This piece carries one motor of a quadcopter. Datum: the motor's axis, x pointing outward from the craft.

- Motor on top: 22 mm base, rotating bell of 28 mm, four M3 threads 4 mm deep on a 16 mm circle at 45 degrees to x. A turning screw head, 3.8 mm across, dips 0.4 mm below the mounting face.
- Inner end: clamped between two plates with lobes 12 mm wide, which reach out to x = -86. Two M3 screws pass at x = -103.5 and -91.5. Nothing may reach inward of x = -120.
- A speed controller, 27 x 11 mm, lies on top, centred at x = -59.5, and is taped round.
- Thrust: 9 N at full power, 13 N for an instant.
- The arm should survive a knock, bend little and weigh little.
- Four a year.

Stiffness and knocks govern here, not steady strength. I choose 4 mm aluminium 7075-T6: no stiffer than softer grades, but it takes a much harder knock before it stays bent. It is laser-cut, and the 3.2 mm holes are drilled.

A 12 mm width matches the clamp and carries the controller. Two slots, 5 and 7 mm wide, save about 4 g; both lie mostly where the tape covers them. The worst section is at x = -77, where 7 mm remains: 13 x 77 / (7 x 4² / 6) = 54 MPa. Taking that section over the free 86 mm, the tip rises 0.7 mm at 9 N.

The motor pad has an 11.5 mm radius, 0.5 mm more than the base. Its blunt nose reaches x = 14.5, just past the bell, so a low obstacle met head-on touches it before the bell. An 8 mm hole clears the turning screw. Fillets of 12 mm blend pad and bar.

The part in CadQuery (millimetres):

```python
"""Arm. The origin is under the motor; the root lies toward -x."""

import math
import cadquery as cq

MOTOR_R = 147.5
ARM_W, ARM_T, ARM_ROOT, ARM_SCREWS, ARM_HOLE = 12, 4, 39, (44, 56), 3.2
ARM_SLOTS = [(68, 98, 5), (101, 134, 7)]  # from radius, to radius, width; mostly under the wrap
PAD_R, NOSE_R, NOSE_X = 11.5, 6, 8.5
MOTOR_PCD, MOTOR_RELIEF = 16, 8  # the motor face: four M3 on a 16 mm circle


def polar(r, angle):
    """The point r along the ray at that angle."""
    return r * math.cos(math.radians(angle)), r * math.sin(math.radians(angle))


def motor_holes():
    return [polar(MOTOR_PCD / 2, a) for a in (45, 135, 225, 315)]


def pad_outline():
    """The motor pad with its blunt nose, about the motor's axis."""
    lean = math.degrees(math.acos((PAD_R - NOSE_R) / NOSE_X))
    pad = [polar(PAD_R, s * lean) for s in (1, -1)]
    nose = [(NOSE_X + x, y) for x, y in (polar(NOSE_R, s * lean) for s in (1, -1))]
    return (
        cq.Workplane("XY")
        .moveTo(*pad[0])
        .threePointArc((-PAD_R, 0), pad[1])
        .lineTo(*nose[1])
        .threePointArc((NOSE_X + NOSE_R, 0), nose[0])
        .close()
    )


arm = (
    cq.Workplane("XY", origin=(ARM_ROOT - MOTOR_R, 0, 0))
    .box(MOTOR_R - ARM_ROOT, ARM_W, ARM_T, centered=(False, True, False))
    .edges("|Z").edges("<X").fillet(3)
    .union(pad_outline().extrude(ARM_T))
    .edges("|Z")
    .edges(cq.selectors.BoxSelector((-PAD_R, -PAD_R, 0), (-PAD_R / 2, PAD_R, ARM_T)))
    .fillet(12)
)

arm = arm.cut(cq.Workplane("XY").circle(MOTOR_RELIEF / 2).extrude(ARM_T))
for inner, outer, width in ARM_SLOTS:
    slot = (
        cq.Workplane("XY")
        .center((inner + outer) / 2 - MOTOR_R, 0)
        .slot2D(outer - inner, width)
        .extrude(ARM_T)
    )
    arm = arm.cut(slot)
arm = arm.cut(
    cq.Workplane("XY")
    .pushPoints(motor_holes() + [(s - MOTOR_R, 0) for s in ARM_SCREWS])
    .circle(ARM_HOLE / 2)
    .extrude(ARM_T)
)

result = arm
```
